Design the box for a cart's switchgear. It hangs on the outside of a girder, indoors, in dust and the odd drip. Datum: the middle of its back, x along the cart, y up, z outward.

Four M10 bolts hold it at x ±210, y −35 and 135, and clamp a 610 × 300 × 6 panel inside. What's on the panel stands up to 100 mm from the back, apart from one switch's spindle, which meets its handle in the cover. Units in the cover reach 45 mm in, and cables need about 30 mm between. A flat rim, 20 mm wider than the box all round, is welded to the open front; gasket and cover go on that. Rim included, stay within ±195 in y and ±370 in x, and the box itself within 180 in z.

Through the end walls pass two M25 glands, one M16 and a 40 mm charging socket at +x, and two M25 and three M16 at −x. Spanners must reach them from outside.

The panel sets the length and height. A box of 640 × 330 mm leaves a finger's width round it, and with its rim it stays inside the room given. Fittings, cables and cover units add up to about 175 mm behind the cover's face. A depth of 170 mm, plus rim and gasket, gives that.

It's one blank of 2 mm DC01, laser-cut with every hole and folded up on four sides. One piece means a closed back, with only four corner seams to weld. Above the bends each wall is 2 mm wider at both ends, so the corners close to a 0.7 mm gap that welds easily. Powder coat follows.

The bolt holes are 12 mm for M10, to take up welding errors on the girder. Gland holes are 0.5 mm over the thread size. They're all in the end walls, clear of the rim, where a spanner can turn.

The part in build123d (millimetres):

```python
"""Cabinet."""

from collections import namedtuple
from build123d import *

CABINET_W = 640
CABINET_H = 330
CABINET_DEPTH = 170
SHEET = 2
CABINET_BOLTS = [(x, y) for x in (-210, 210) for y in (-35, 135)]
CABINET_HOLE = 12
WIRE_Z = 80
Gland = namedtuple("Gland", "end y z thread lane")  # in the wall at +x (1) or -x (-1), open to a spanner; lane: for the cable's route outside, not used here
GLANDS = dict(plus=Gland(1, 100, WIRE_Z, 25, 490), minus=Gland(1, -75, WIRE_Z, 25, 520), a1=Gland(-1, -60, WIRE_Z, 25, 550), a2=Gland(-1, -118, WIRE_Z, 25, 578),
              rear=Gland(1, 134, 130, 16, 565), front=Gland(-1, 134, WIRE_Z, 16, 472), brake=Gland(-1, 50, WIRE_Z, 16, 497), field=Gland(-1, -8, WIRE_Z, 16, 522))
CHARGE_AT, CHARGE_D = (-122, 122), 40  # in the wall at +x: its y and z, then its thread size
ON_Z0 = (Align.CENTER, Align.CENTER, Align.MIN)
Folded = namedtuple("Folded", "w h t flanges holes wing", defaults=((), 0))


def flange_reach(sheet, direction):
    return (sheet.h if direction % 180 else sheet.w) / 2


FLAT_W, FLAT_H = CABINET_W - 4 * SHEET, CABINET_H - 4 * SHEET
CABINET = Folded(FLAT_W, FLAT_H, SHEET, [(a, 0.5 - e / 2, e / 2 - 0.5, CABINET_DEPTH) for a, e in ((0, FLAT_H), (180, FLAT_H), (90, FLAT_W), (270, FLAT_W))],
                 [*((None, x, y, CABINET_HOLE) for x, y in CABINET_BOLTS), *((90 - 90 * g.end, g.end * g.y, g.z, g.thread + 0.5) for g in GLANDS.values()),
                  (0, *CHARGE_AT, CHARGE_D + 0.5)], SHEET)
sheet = CABINET

t = sheet.t
with BuildSketch(Plane.XZ) as bend:
    with Locations((0, 2 * t)):
        Circle(2 * t)
        Circle(t, mode=Mode.SUBTRACT)
    Rectangle(2 * t, 2 * t, align=(Align.MIN, Align.MIN), mode=Mode.INTERSECT)
with BuildPart() as piece:
    Box(sheet.w, sheet.h, t, align=ON_Z0)
    for direction, first, last, height in sheet.flanges:
        edge = Rot(0, 0, direction) * Pos(flange_reach(sheet, direction), (first + last) / 2)
        extrude(bend.sketch.moved(edge), (last - first) / 2, both=True)
        with Locations(edge * Pos(1.5 * t, 0, 2 * t)):
            Box(t, last - first, height - 2 * t, align=ON_Z0)
        if sheet.wing:
            with Locations(edge * Pos(1.5 * t, 0, 3 * t)):
                Box(t, last - first + 2 * sheet.wing, height - 3 * t, align=ON_Z0)
    for direction, u, v, d in sheet.holes:
        at = Pos(u, v) if direction is None else Rot(0, 0, direction) * Pos(flange_reach(sheet, direction) + t, u, v) * Rot(0, 90, 0)
        with Locations(at):
            Cylinder(d / 2, t, align=ON_Z0, mode=Mode.SUBTRACT)

result = piece.part
```
